This part joins a syringe's plunger to its lead screw and guide; 300 a year.

Datum: x = 0 on the syringe's middle plane and positive to the right, seen from the front, y = 0 at the guide block's face and positive to the front, z = 0 at the plunger's foot with the syringe empty.

- Guide block: four M3 threads, 3.5 deep, on a 20 mm square about z 11.5.
- Lead screw: vertical at y 13. Its nut has a 10.2 mm shank, 10 long, and a 22 mm flange 3.5 thick with M3 holes on an 8 mm radius. A shelf lies at z 37.
- Plunger: vertical at y 62, foot 10 across, M3 thread from below.
- Between them, from y 37 to 43, stands a plate with a vertical slot 10 wide.
- Two rubber bumpers, 10 across, at x ±9, y 13, have their tops at z −72 and must stop the travel after 62 mm.
- A switch flag needs an M3 thread at y 17.5, z 9, on a side face at x 14.

The plunger's force is 200 N, at worst 330 N, either way.

Plunger and screw are 49 mm apart, so the part is a block on the guide with an arm reaching forward. It is milled from 6061-T6 in three set-ups and black anodised.

The arm is 8 mm wide, which leaves 1 mm a side in the slot, and 10 mm high. At its root, 37 mm from the plunger, 330 N gives 330 × 37 / 133 = 92 MPa, about a third of the alloy's yield. Radii of 5.5 mm ease the corners there.

The arm's underside is level with the block's, at z −10, so the block lands on both bumpers after exactly 62 mm.

The block is 28 mm wide, 25 deep and 36 high. A 10.4 mm bore takes the nut's shank, and two M3 threads hold its flange, whose top stays 7.5 mm below the shelf. The four guide screws run through the block from the front, on either side of that bore, with their heads sunk 3 mm. The thread for the flag is in the right side.

The model, in FreeCAD:

```python
"""Plunger carriage. Here y runs to the back: the brief's y is 7 - y, its z is z - 160, and x is the same."""

import math
import FreeCAD as App
import Part
from FreeCAD import Vector

SYRINGE_Y = -55
PUMP_SCREW_Y = -6
PUMP_RAIL_Y = 20
PUMP_BLOCK_Z = 171.5
PLUNGER_ARM_Z, PLUNGER_ARM_H, PLUNGER_ARM_W, PLUNGER_BLOCK_TOP, PLUNGER_BLOCK_HALF = 150, 10, 8, 186, 14
PUMP_FLAG = (-10.5, 169)
PITCH = {2.5: 0.45, 3: 0.5, 4: 0.7, 5: 0.8, 6.35: 0.907, 10: 1}  # 6.35 is 1/4-28 UNF
CLEAR = {2.5: 2.9, 3: 3.4, 4: 4.5, 5: 5.5}
RAIL = {12: (8, 25, 4.5, 13, 3, 27, 45.4, 20, 20, 3.5), 9: (6.5, 20, 3.5, 10, 2, 20, 39.9, 16, 15, 3)}  # height, pitch, counterbore; block's top, gap, width, length, holes along, across, their depth
UP, DOWN, LEFT, FRONT = Vector(0, 0, 1), Vector(0, 0, -1), Vector(-1, 0, 0), Vector(0, -1, 0)


def tan(angle):
    return math.tan(math.radians(angle))


def polar(r, angle):
    return r * math.cos(math.radians(angle)), r * math.sin(math.radians(angle))


def ring(r, count, start=0):
    return [polar(r, start + 360 * k / count) for k in range(count)]


def grid(along, across, x=0, y=0):
    return [(x + i * along / 2, y + k * across / 2) for i in (-1, 1) for k in (-1, 1)]


def outline(*corners):
    """A face through corners (x, y) or (x, y, radius)."""
    spots, ends = [Vector(c[0], c[1], 0) for c in corners], []
    for k, corner in enumerate(corners):
        p, r = spots[k], corner[2] if len(corner) > 2 else 0
        if not r:
            ends.append((p,))
            continue
        a, b = (spots[k - 1] - p).normalize(), (spots[(k + 1) % len(spots)] - p).normalize()
        half = a.getAngle(b) / 2
        reach = r / math.tan(half)
        ends.append((p + a * reach, p + (a + b).normalize() * (r / math.sin(half) - r), p + b * reach))
    edges = []
    for p, q in zip(ends, ends[1:] + ends[:1]):
        if len(p) == 3:
            edges.append(Part.Arc(*p).toShape())
        if (p[-1] - q[0]).Length > 1e-6:
            edges.append(Part.LineSegment(p[-1], q[0]).toShape())
    return Part.Face(Part.Wire(edges))


def holes(body, spots, way, d, depth):
    for p in spots:
        body = body.cut(Part.makeCylinder(d / 2, depth, Vector(*p), way))
    return body


def drilled(body, spots, way, d, depth):
    """Blind holes that end in the drill's point."""
    body = holes(body, spots, way, d, depth)
    for p in spots:
        body = body.cut(Part.makeCone(d / 2, 0, d / 2 / tan(59), Vector(*p) + way * depth, way))
    return body


def tap_drill(d):
    return round((d - PITCH[d]) * 20) / 20


def tapped(body, spots, way, d, depth):
    """Blind tapped holes, drilled three pitches deeper than the thread."""
    body = drilled(body, spots, way, tap_drill(d), depth + 3 * PITCH[d])
    return holes(body, spots, way, d, depth)


face, front, half = PUMP_RAIL_Y - RAIL[12][3], PUMP_SCREW_Y - 12, PLUNGER_ARM_W / 2
carriage = Part.makeBox(2 * PLUNGER_BLOCK_HALF, face - front, PLUNGER_BLOCK_TOP - PLUNGER_ARM_Z, Vector(-PLUNGER_BLOCK_HALF, front, PLUNGER_ARM_Z))
arm = [(half, SYRINGE_Y - 7, 2), (half, front, 5.5), (PLUNGER_BLOCK_HALF, front), (PLUNGER_BLOCK_HALF, face)]
profile = outline(*arm, *[(-p[0], *p[1:]) for p in arm[::-1]]).translated(Vector(0, 0, PLUNGER_ARM_Z))
carriage = carriage.fuse(profile.extrude(UP * PLUNGER_ARM_H)).removeSplitter()
carriage = holes(carriage, [(0, PUMP_SCREW_Y, PLUNGER_BLOCK_TOP)], DOWN, 10.4, PLUNGER_BLOCK_TOP - PLUNGER_ARM_Z)
carriage = tapped(carriage, [(x, PUMP_SCREW_Y + y, PLUNGER_BLOCK_TOP) for x, y in ring(8, 2, 90)], DOWN, 3, 6)
carriage = holes(carriage, [(0, SYRINGE_Y, PLUNGER_ARM_Z)], UP, CLEAR[3], PLUNGER_ARM_H)
carriage = holes(carriage, [(x, face, z) for x, z in grid(RAIL[12][8], RAIL[12][7], 0, PUMP_BLOCK_Z)], FRONT, CLEAR[3], face - front + 6)
carriage = holes(carriage, [(x, front + 3, z) for x, z in grid(RAIL[12][8], RAIL[12][7], 0, PUMP_BLOCK_Z)], FRONT, 6, 9)
carriage = tapped(carriage, [(PLUNGER_BLOCK_HALF, *PUMP_FLAG)], LEFT, 3, 5)

result = carriage
Part.show(result)
```
